Between a vacuum valve's bonnet plate and its hand drive, 400 times a year, we need a housing for the sealed stem. From its foot, which stands in a 38.1 mm socket over a 34 mm opening and is sealed from inside that opening, it reaches the floor of the drive flange's 38.1 mm socket at 83 mm, and holds a moving 30 mm bellows, a 33.92 mm plug that room air pushes toward the foot, at 43 to 49 mm, with a 2 mm O-ring on a 31 mm root at 44.5 to 47.2 mm, and a 34.92 mm guide bush from 49.3 mm on. The drive screw's 16 mm hub must be seen from one side when shut, at 52.8 to 63.8 mm, and not when open, beyond 78.5 mm; the bellows needs room air behind the plug, and a hard twist brings 3.8 kN of pull and 5 N·m, with 1e-8 mbar ahead of the plug and bakes at 150 °C.

Bellows, plug and bush each need their own bore, and the plug's O-ring has to slide in undamaged. I start from 38 mm 304 tube and bore the steps from the drive end in one chucking, so they share an axis.

The first bore is 32 mm: 1 mm clear of the bellows all round, and 1 mm of foot left showing in the 34 mm opening for the seal weld. At 43 mm it steps to 34 mm, and the plug rests on that shoulder. The O-ring is squeezed there by (2 − 1.5) / 2 = 25%.

From 49 mm on the bore is 35 mm. The ring on its 31 mm root measures about 35 mm, so it passes the window's edge unsqueezed, then closes up over a 1.4 mm taper.

The window is an 8 mm hole at 63 mm, where the hub shows when shut and not when open; it also lets air in to the bellows. The wall is thinnest here, at 1.5 mm, and sees 3,800 / (172 − 12) = 24 MPa.

The part in CadQuery (millimetres):

```python
"""Bonnet tube."""

import cadquery as cq

BODY_X = 138.5
BODY_T = 9.5
BONNET_T = 10
JOINT_X = BODY_X + BODY_T
BACKING_X = JOINT_X + BONNET_T
TUBE_SOCKET_H = 1
TUBE_D = 38
WINDOW_X = 220
WINDOW_D = 8
TUBE_BORE, PLUG_BORE, GUIDE_BORE, LEAD_IN = 32, 34, 35, 1.4
PLUG_X = 197.5
PLUG_T = 8.5
PLUG_NECK = 2.5
DRIVE_X = 238
DRIVE_SOCKET_H = 2
TUBE_X = BACKING_X - TUBE_SOCKET_H
TUBE_L = DRIVE_X + DRIVE_SOCKET_H - TUBE_X

tube = (
    cq.Workplane("XZ")
    .polyline([
        (TUBE_BORE / 2, 0),
        (TUBE_BORE / 2, PLUG_X + PLUG_NECK - TUBE_X),
        (PLUG_BORE / 2, PLUG_X + PLUG_NECK - TUBE_X),  # room air holds the plug on this shoulder
        (PLUG_BORE / 2, PLUG_X + PLUG_T - LEAD_IN - TUBE_X),
        (GUIDE_BORE / 2, PLUG_X + PLUG_T - TUBE_X),  # the plug's O-ring passes the window unsqueezed
        (GUIDE_BORE / 2, TUBE_L),
        (TUBE_D / 2, TUBE_L),
        (TUBE_D / 2, 0),
    ])
    .close()
    .revolve(360, (0, 0, 0), (0, 1, 0))
)

# window and vent, on the air side of the plug
window = (
    cq.Workplane("XZ")
    .center(0, WINDOW_X - TUBE_X)
    .circle(WINDOW_D / 2)
    .extrude(-TUBE_D)
)

result = tube.cut(window)
```
